Design the on/off button that fills a panel in the top cover of a toy drone, 200,000 a year. It works a tactile switch with a round plunger, 3.5 across, which stands 1.5 out of the switch's body, moves 0.25 and needs 1.6 N. Take the centre of the plunger's top as datum. The cover's opening runs from 16.5 ahead, where it is 20.6 wide, to 8.7 behind, where it is 14 wide, with corners of 2 radius. The cover's outer surface lies 9.4 above the datum at the front edge and 11.4 at the rear, and a collar round the opening reaches down to 7.7. The button must not fall out when the drone is upside down, and the cover must never hold the switch pressed.

The button has to ride on the switch alone, so nothing else may touch it at rest. It is an ABS moulding that follows the opening with a gap of just under 0.3 mm and slopes with the cover.

A hollow stem reaches 1.1 mm down over the plunger and grips it. Its seat has eight sides, 0.07 mm smaller across the flats than the plunger: flats give way more easily than a full round bore, so the press fit tolerates moulding spread. The stem ends 0.4 mm above the switch's body, enough for the 0.25 mm stroke.

A flange 1 mm thick reaches 0.7 mm past the opening all round, under the collar, and keeps the button captive. Its top is at 7.3 mm, 0.4 mm below the collar, so the cover cannot load the switch. The panel is hollowed to a 1.1 mm wall.

CAD program (FreeCAD, mm):

```python
"""Power button. The outlined panel; its stem is pressed on the switch, and its flange lies under the shell's collar.
The origin is the drone's, with the nose toward -y and z up; the centre of the plunger's top lies at (0, -20.5, 38.5)."""

import math
import FreeCAD as App
import Part
from FreeCAD import Vector

WALL = 1.1
LEAST_DRAFT = 0.6
CRUSH = 0.07
PANEL = [(-10.3, -37, 2), (10.3, -37, 2), (7, -11.8, 2), (-7, -11.8, 2)]
PANEL_TOP, PANEL_GAP = (47.9, 49.9), 0.25
PANEL_SEAT = 45.8
BOARD_Z = 32.5
BOARD_T = 1.0
BOARD_TOP = BOARD_Z + BOARD_T
SWITCH_Y = -20.5
SWITCH_H = 5
PLUNGER_D = 3.5


def lean(height, draft):
    return abs(height) * math.tan(math.radians(draft))


def polar(r, angle, about=(0, 0)):
    return about[0] + r * math.cos(math.radians(angle)), about[1] + r * math.sin(math.radians(angle))


def outlined(points, grow, z):
    """The wire at height z of the polygon (x, y, corner radius) moved out by grow."""
    spots = [Vector(x, y, z) for x, y, _ in points]
    found = []
    for k, spot in enumerate(spots):
        a = (spot - spots[k - 1]).normalize()
        b = (spots[(k + 1) % len(spots)] - spot).normalize()
        na, nb = Vector(a.y, -a.x, 0), Vector(b.y, -b.x, 0)
        mitre = (na + nb) * (1 / (1 + na.dot(nb)))
        r = points[k][2]
        centre = spot - mitre * r
        middle = (na + nb).normalize()
        found.append([centre + n * (r + grow) for n in (na, middle, nb)])
    edges = []
    for k, corner in enumerate(found):
        edges.append(Part.LineSegment(found[k - 1][-1], corner[0]).toShape())
        edges.append(Part.Arc(*corner).toShape())
    return Part.Wire(edges)


def drafted(outline, base, tip, draft, grow=0):
    """A rib, pad or pocket: its size holds at base, and it narrows toward tip."""
    low = outlined(outline, grow, base)
    high = outlined(outline, grow - lean(tip - base, draft), tip)
    return Part.makeLoft([low, high], True, True)


def straight(outline, start, end, grow=0):
    """An extrusion without draft, between two heights."""
    return Part.Face(outlined(outline, grow, start)).extrude(Vector(0, 0, end - start))


def peg(x, y, d, base, tip, draft):
    """A boss, pin or hole: d across at base, narrowing toward tip."""
    return Part.makeCone(d / 2, d / 2 - lean(tip - base, draft), tip - base, Vector(x, y, base))


def crush_seat(x, y, d, mouth, floor):
    """An eight-sided seat for a part of diameter d, which it grips with its flats."""
    lead = math.copysign(0.3, floor - mouth)
    rings = []
    for height, grow in [(mouth - lead, 0.2), (mouth, 0.2), (mouth + lead, 0), (floor, 0)]:
        r = ((d - CRUSH) / 2 + grow) / math.cos(math.pi / 8)
        octagon = [Vector(*polar(r, 22.5 + 45 * k, (x, y)), height) for k in range(8)]
        rings.append(Part.makePolygon(octagon + octagon[:1]))
    return Part.makeLoft(rings, True, True)


def panel_slab(sunk):
    y0, y1 = PANEL[0][1], PANEL[2][1]
    slope = (PANEL_TOP[1] - PANEL_TOP[0]) / (y1 - y0)
    points = [Vector(-20, y, PANEL_TOP[0] + slope * (y - y0) - sunk) for y in (-45, 0)]
    points += [Vector(-20, 0, 30), Vector(-20, -45, 30)]
    return Part.Face(Part.makePolygon(points + points[:1])).extrude(Vector(40, 0, 0))


def button_room(inset):
    return drafted(PANEL, PANEL_SEAT - 2, 52, 1, 0.03 - PANEL_GAP - inset).common(panel_slab(inset))


top = BOARD_TOP + SWITCH_H
button = drafted(PANEL, PANEL_SEAT, 52, 1, -PANEL_GAP).common(panel_slab(0))
button = button.fuse(straight(PANEL, PANEL_SEAT - 1, PANEL_SEAT, 0.7)).removeSplitter()
button = button.cut(button_room(WALL))
button = button.fuse(peg(0, SWITCH_Y, PLUNGER_D + 2.2, top - 1.1, 48.6, -LEAST_DRAFT)).removeSplitter()
button = button.cut(crush_seat(0, SWITCH_Y, PLUNGER_D, top - 1.1, top))
button = button.cut(peg(0, SWITCH_Y, PLUNGER_D - 0.8, top - 0.1, 47.9, LEAST_DRAFT))

result = button.removeSplitter()
Part.show(result)
```
